Front bumper of a floor robot, 3.2 kg at 0.3 m/s. It passes every touch to two switches.

- Datum: robot's centre on the floor, front toward −y.
- It continues the body's side wall: radius 165.2 at height 32, 161.9 at 81.5. That wall starts at y = 14.
- Behind it: chassis wall, radius 156.4. Stops end its travel after 4 mm rearward.
- Above: a deck at height 78, with a raised cover of radius 147.
- Two leaf springs push it forward at x = ±57, heights 47 to 55, with 0.7 to 2.4 N each.
- Switch levers: 45 degrees to either side of the front, height 53.
- Infrared eyes at height 53 look ahead and to the right, 13 degrees forward of abeam. A flush window, 1.6 thick, heights 47 to 72, covers them and ends at y = −11.5. It snaps in by two inward barbs, one on each side, at y = −23 to −20 and heights 62 to 72.
- A strip is screwed under it at height 30.4, at six points on radius 163 about y = −3.
- 60,000 a year.

Each full-speed knock brings 0.5 x 3.2 x 0.3² = 0.14 J, and the springs absorb a tenth of it. The rest goes through this wall into the stops, so I mould it in PC-ABS, which is tougher than plain ABS.

The bumper rests 2 mm ahead of the robot's centre and ends near y = 9. That leaves a gap of 5 mm to the body, and 1 mm when pushed in. A lip runs 0.1 mm above the deck. Its edge, at radius 149.5, stops 0.5 mm short of the cover at full travel.

The wall is 2.2 mm between the foot's band and the window, and 3.2 mm behind the window. The window's recess takes 1.6 of that and leaves 1.6 mm. Ports 10 mm high let the infrared through: one 60 mm wide in front and one 18 mm wide on each side, of which the left one has no eye behind it. They and the recess are formed by three straight slides.

A proud band along the foot, up to height 38, meets furniture first. Solid with the wall, it would be 4.5 mm thick in front and 3.6 mm at the sides, up to twice the 2.2 mm above it, and would show sink marks and cool slowly. So I hollow the foot from inside between the bosses, up to height 36, and 2.2 mm remain; only 6 mm at x = 0 stay whole for the gate. The hollow opens downward, and the strip covers it. The bosses and the gate's place still cool last, and faint sink marks can remain over the bosses. Six bosses inside take the strip's screws.

CAD program (build123d, mm):

```python
"""Bumper."""

import math
from collections import namedtuple
from functools import cache
from build123d import *

DRAFT = 0.6  # deg, on ribs, bosses and hidden walls
WALL, THIN = 2.2, 1.8
COVE = 1.1  # radius of inside corners between walls
GATE_ROOM = 0.6  # depth of the relief that a gate's stub runs in
SIDES = (1, -1)  # left, right
Thread = namedtuple("Thread", "d head head_h pilot clear boss")
ST22 = Thread(2.2, 4.2, 1.8, 1.7, 2.5, 5.0)  # thread-forming screw ST 2.2
BODY_R, SHOULDER_R, CREST_R, VALLEY_R = 165.2, 161.9, 156, 148
SKIRT_Z, SHOULDER_Z, CREST_Z = 32, 81.5, 84
RIM_ROUND = 1.5
DECK_Z = 78
BUMPER_END_Y = 9
BUMPER_Y = -2
BUMPER_Z = 30.4
RUB_Y, RUB_R, RUB_TOP, RUB_FADE = -3, 166.6, 38.3, 0.15
RUB_HOLLOW_Z = 36  # the band is hollow up to here
BUMPER_GATE, BUMPER_GATE_W = (0, -167), 6  # the foot stays whole over this width
WINDOW_Z0, WINDOW_Z1, WINDOW_END_Y, WINDOW_ROUND, WINDOW_T = 47, 72, -11.5, 7, 1.6
BUMPER_LIP_R, BUMPER_LIP_Z, BUMPER_STEP_Z = VALLEY_R + 1.5, DECK_Z + 0.1, WINDOW_Z0 - 1  # its lip over the deck; its wall thickens behind the window
BARB_Y = -20
BARB_L = 3
BARB_Z = 62
BARB_ROOM = 0.5  # before each catch, so that it clicks in on a short window too
WINDOW_GATE_W = 6
PORT_Z0, PORT_Z1, FRONT_PORT_W, SIDE_PORT_Y = 49, 59, 60, (-44, -26)  # infrared ports behind the window
STRIP_SCREW_R, STRIP_SCREW_ANGLES = 163, (-18, -47, -76, -104, -133, -162)
WAIST_R = 151
NOSE_R = 156.4
TOP_Z = 100


def sin(a):
    return math.sin(math.radians(a))


def cos(a):
    return math.cos(math.radians(a))


def polar(r, angle, about=(0, 0)):
    return (about[0] + r * cos(angle), about[1] + r * sin(angle))


def upward(face):
    return face if face.normal_at().Z > 0 else -face


def disc(d, at=(0, 0)):
    with BuildSketch() as sketch:
        with Locations(at):
            Circle(d / 2)
    return sketch.face()


def rect(x0, x1, y0, y1, r=0):
    with BuildSketch() as sketch:
        with Locations(((x0 + x1) / 2, (y0 + y1) / 2)):
            RectangleRounded(abs(x1 - x0), abs(y1 - y0), r) if r else Rectangle(abs(x1 - x0), abs(y1 - y0))
    return sketch.face()


def oblong(length, width, at=(0, 0), r=0):
    return rect(at[0] - length / 2, at[0] + length / 2, at[1] - width / 2, at[1] + width / 2, r)


def poly(*corners):
    """A polygon; a third number rounds that corner."""
    with BuildSketch() as sketch:
        Polygon(*[c[:2] for c in corners], align=None)
        for x, y, r in [c for c in corners if len(c) == 3]:
            fillet(sketch.vertices().sort_by_distance((x, y, 0))[0], r)
    return upward(sketch.face())


def turn(angle, outline, at=(0, 0)):
    return Pos(*at) * Rot(0, 0, angle) * outline


def prism(outline, z0, z1, draft=0, on=Plane.XY):
    """The outline, lying at z0, extruded to z1; with draft it narrows on the way."""
    with BuildPart() as body:
        extrude(outline, amount=abs(z1 - z0), taper=draft)
    solid = body.solid() if z1 > z0 else body.solid().mirror(Plane.XY)
    return on.offset(z0).location * solid


def pad(outlines, z0, z1, draft=DRAFT, on=Plane.XY, mode=Mode.ADD):
    add([prism(o, z0, z1, draft, on) for o in (outlines if isinstance(outlines, list) else [outlines])], mode=mode)


def pocket(outlines, z0, z1, draft=DRAFT, on=Plane.XY):
    pad(outlines, z0, z1, draft, on, Mode.SUBTRACT)


def holes(points, d, z0, z1, on=Plane.XY):
    pocket([disc(d, p) for p in points], z0, z1, 0, on)


def revolved(*profile, at=(0, 0)):
    """A body of revolution about z from corners (r, z)."""
    with BuildPart() as body:
        revolve(Plane.XZ * poly(*profile), axis=Axis.Z)
    return Pos(*at) * body.solid()


def skin_r(z):
    """Radius of the side wall, which leans in toward the top."""
    return BODY_R + (SHOULDER_R - BODY_R) * (z - SKIRT_Z) / (SHOULDER_Z - SKIRT_Z)


FAR = 200  # beyond the robot
ALONG_X, ALONG_Y = Plane.YZ, Plane((0, 0, 0), x_dir=(-1, 0, 0), z_dir=(0, 1, 0))  # on ALONG_Y, sketch x is -x
STRIP_SCREWS = [polar(STRIP_SCREW_R, a, (0, RUB_Y)) for a in STRIP_SCREW_ANGLES]


def window_zone(by=0):
    return prism(rect(-FAR, WINDOW_END_Y + by, WINDOW_Z0 - by, WINDOW_Z1 + by, WINDOW_ROUND + by), -FAR, FAR, 0, ALONG_X)


def bumper_cone(inset, z0=0, z1=TOP_Z):
    """All that lies this far inside the bumper's face, and further."""
    return revolved((0, z0), (skin_r(z0) - inset, z0), (skin_r(z1) - inset, z1), (0, z1), at=(0, BUMPER_Y))


def rub_band(z0, z1, *profile, by=0):
    """The proud band, which two flats fade into the wall near the bumper's ends; or its hollow, whose flats lie this far inside."""
    x = BODY_R - 0.6 - by
    fade = poly((x - 2 * RUB_FADE, 2), (x + FAR * RUB_FADE, -FAR), (-x - FAR * RUB_FADE, -FAR), (-x + 2 * RUB_FADE, 2))
    return revolved(*profile, at=(0, RUB_Y)) & prism(fade, z0 - 1, z1 + 1)  # upright flats, outside and in the hollow


def bumper_inside():
    """The bumper's inner face as (r, z), from the lip over the deck down to its foot."""
    back = 2 * WINDOW_T
    return [(BUMPER_LIP_R + THIN, BUMPER_LIP_Z), (CREST_R + 0.2, CREST_Z - 2.3), (skin_r(80.4) - back, 80.4), (skin_r(BUMPER_STEP_Z) - back, BUMPER_STEP_Z),
            (skin_r(BUMPER_STEP_Z - 1) - WALL, BUMPER_STEP_Z - 1), (skin_r(BUMPER_Z) - WALL, BUMPER_Z)]


def behind_bumper():
    return prism(rect(-FAR, FAR, BUMPER_END_Y - 0.3, FAR), CREST_Z + 1, BUMPER_Z - 1, DRAFT)


def bumper_ports():
    """Infrared ports, the relief for the window's gate and the slots for its barbs: front, then left, then right."""
    relief = prism(oblong(WINDOW_GATE_W + 2, 2 * GATE_ROOM, (0, WINDOW_Z0)), -NOSE_R, -FAR, 0, ALONG_Y) - bumper_cone(WINDOW_T)
    side = [rect(*SIDE_PORT_Y, PORT_Z0, PORT_Z1, 2), rect(BARB_Y - BARB_L - BARB_ROOM, BARB_Y + 1, BARB_Z - 0.4, WINDOW_Z1)]
    return [[prism(rect(-FRONT_PORT_W / 2, FRONT_PORT_W / 2, PORT_Z0, PORT_Z1, 2), -NOSE_R, -FAR, 0, ALONG_Y), relief], *[[prism(o, s * WAIST_R, s * FAR, 0, ALONG_X) for o in side] for s in SIDES]]


@cache
def make_bumper():
    with BuildPart() as part:
        add(revolved((skin_r(BUMPER_Z), BUMPER_Z), (SHOULDER_R, SHOULDER_Z, RIM_ROUND), (CREST_R, CREST_Z + 0.2, RIM_ROUND), (BUMPER_LIP_R, DECK_Z + 1.3), (BUMPER_LIP_R, BUMPER_LIP_Z),
                     *bumper_inside(), at=(0, BUMPER_Y)))
        add(rub_band(BUMPER_Z, RUB_TOP, (RUB_R - 2.6, BUMPER_Z), (RUB_R, BUMPER_Z), (RUB_R - 0.2, RUB_TOP - 0.8, 0.6), (RUB_R - 3, RUB_TOP + 0.4)))
        # the hollow leaves the band as thick as the wall; bosses and the gate's place stand in it
        hollow = [(NOSE_R, BUMPER_Z), (RUB_R - WALL, BUMPER_Z), (RUB_R - WALL - 0.2, RUB_HOLLOW_Z, COVE), (NOSE_R, RUB_HOLLOW_Z)]
        add(rub_band(BUMPER_Z, RUB_HOLLOW_Z, *hollow, by=WALL), mode=Mode.SUBTRACT)
        pad([disc(ST22.boss - 0.5, p) for p in STRIP_SCREWS], RUB_TOP - 2, BUMPER_Z)
        pad(oblong(BUMPER_GATE_W, 4, BUMPER_GATE), RUB_TOP - 2, BUMPER_Z)
        pad([turn(a, rect(STRIP_SCREW_R - 2.5, STRIP_SCREW_R - 0.2, -2.3, 2.3), (0, RUB_Y)) for a in STRIP_SCREW_ANGLES], BUMPER_STEP_Z + 0.5, BUMPER_Z)
        add(behind_bumper(), mode=Mode.SUBTRACT)
        add(window_zone(0.1) - bumper_cone(WINDOW_T), mode=Mode.SUBTRACT)
        add([p for group in bumper_ports() for p in group], mode=Mode.SUBTRACT)
        holes(STRIP_SCREWS, ST22.pilot, BUMPER_Z, BUMPER_Z + 5.8)
    return part.part


result = make_bumper()
```
